- Where two sheet-metal front panels of a cabinet meet, this upright holds their neighbouring edges.
- It stands for good between two horizontal rails, 510 mm apart. From front to back the lower rail is 40 mm deep and the upper one 50 mm, with their front faces in line. Datum: the lower rail's top, on the upright's centre line.
- The panels' back faces lie 5 mm behind the rails' front faces. Their edges are 3 mm either side of the centre line.
- Each panel is held here by two M4 screws, 11 mm from the centre line, at heights of 25 and 485 mm. The screws go in from the front, with no access behind.
- The cabinet floor has a notch for it, 52 mm wide and reaching 51 mm behind the rails' front faces.
- Panels weigh up to 4 kg each and come off for service. 10 a year.

With no access behind, the threads have to be in the upright itself. A wall of 4 mm gives an M4 screw one diameter of thread, so the piece is 40 x 40 x 4 mm box tube in S235.

The width follows from the screws. At 11 mm from the centre, the holes lie on the flat of the front face, which ends at 15 mm, and break into the hollow, which is 16 mm to each side. A tap can therefore run right through.

The tube is sawn to 510 mm, drilled and tapped in four places. Its front face is set 5 mm behind the rails' faces, flush with the panels' backs, and it leaves 6 mm to each edge of the floor's notch. Its back lies 45 mm behind the rails' faces, 5 mm beyond the lower rail, so the back wall has nothing under it and the foot is welded along its two sides. It is welded in and powder coated with the frame.

The model, in FreeCAD:

```python
"""Mullion. The origin is the middle of the tube, 255 mm above the lower rail's top; the front faces -y, and z is up."""

import FreeCAD as App
import Part
from FreeCAD import Vector

TABLE_T = 15
TABLE_Z = 690
TUBE_WALL = 4
TUBE_R = 5
RAIL = 40
LOW_RAIL_Z = 85
FRAME_Z = TABLE_Z - TABLE_T
BAY_Z0, BAY_Z1 = LOW_RAIL_Z + RAIL, FRAME_Z - RAIL
PANEL_SCREW = 4
TAB_HOLE = 25
MULLION_SCREW = 11
PANEL_SCREW_Z = (BAY_Z0 + TAB_HOLE, BAY_Z1 - TAB_HOLE)


def rounded_bar(w, h, length, radius):
    bar = Part.makeBox(w, h, length, Vector(-w / 2, -h / 2, -length / 2))
    return bar.makeFillet(radius, [e for e in bar.Edges if e.BoundBox.ZLength > length / 2])


def box_tube(w, h, length):
    outer = rounded_bar(w, h, length, TUBE_R)
    inner = rounded_bar(w - 2 * TUBE_WALL, h - 2 * TUBE_WALL, length, TUBE_R - TUBE_WALL)
    return outer.cut(inner)


BAY_H, BAY_MID = BAY_Z1 - BAY_Z0, (BAY_Z0 + BAY_Z1) / 2

post = box_tube(RAIL, RAIL, BAY_H)
for x in (-MULLION_SCREW, MULLION_SCREW):
    for z in PANEL_SCREW_Z:
        start = Vector(x, -RAIL / 2 - 1, z - BAY_MID)
        post = post.cut(Part.makeCylinder(PANEL_SCREW / 2, TUBE_WALL + 2, start, Vector(0, 1, 0)))

result = post
Part.show(result)
```
